A motor's holding brake closes when springs push a plate against a friction disc, and opens when a magnet pulls the plate back. Design that plate. Angles are about the shaft's axis.

- Magnet face: inner pole 20 to 35 across, outer pole 52 to 68. It pulls with at least 300 N over 0.15 mm.
- Nine springs of 33 N, 4.5 across, press on a 60 mm circle at 98° and every 40° on.
- Friction ring on the other side: 40 to 54 across.
- Three fixed collars, 5 mm across, on the 60 mm circle at 118°, 238° and 358°, guide the plate and take its torque of 3.2 N m. Their length is ground to suit its thickness.
- Two 1 mm wires pass at 78°, 31 mm from the axis.
- The shaft is 16.8 across; the housing's bore is 70.
- Each year 20,000 are needed.

The plate carries the magnet's flux and needs two flat faces, so it is blanked from DC01, which is soft, cheap iron for this purpose. It is ground from 4 to 3.8 mm and zinc-plated.

It spans both poles, except at its notches: 68 mm outside, 20 mm bore. The flux for 300 N, about 0.57 mWb, crosses the ring at 35 mm through π x 35 x 3.8 = 418 mm², or 1.4 T. A much thinner plate would begin to saturate.

Three notches 5.25 mm wide slide on the collars with 0.12 mm to spare on each side. If all three share 3.2 N m, each collar takes 3,200 / 30 / 3 = 36 N, about 2 MPa over its projected area. A fourth notch, 5 mm wide, passes the wires. All four open to the rim, so they belong to the blank's outline and one stroke makes them. The springs press on plain metal between them.

The model, in build123d:

```python
"""Armature."""

from build123d import *

BRAKE_D = 68
BRAKE_BORE = 20
BRAKE_CIRCLE = 60
BRAKE_LEAD_ANGLE = 78
COLLAR_ANGLES = [BRAKE_LEAD_ANGLE + 40 + 120 * k for k in range(3)]
ARMATURE_T, ARMATURE_BORE = 3.8, BRAKE_BORE  # ground from 4
COLLAR_NOTCH, LEAD_NOTCH = 5.25, 5


def notched_disc(bore, notches):
    """A disc as wide as the brake, with notches (width, angle) whose round ends are centred on the collars' circle."""
    with BuildSketch(mode=Mode.PRIVATE) as disc:
        Circle(BRAKE_D / 2)
        Circle(bore / 2, mode=Mode.SUBTRACT)
        for width, angle in notches:
            with PolarLocations(BRAKE_CIRCLE / 2 + 5, 1, angle):
                SlotCenterToCenter(10, width, mode=Mode.SUBTRACT)
    return disc.sketch


ARMATURE_NOTCHES = [(LEAD_NOTCH, BRAKE_LEAD_ANGLE)] + [(COLLAR_NOTCH, angle) for angle in COLLAR_ANGLES]

with BuildPart() as armature:
    extrude(notched_disc(ARMATURE_BORE, ARMATURE_NOTCHES), ARMATURE_T)

result = armature.part
```
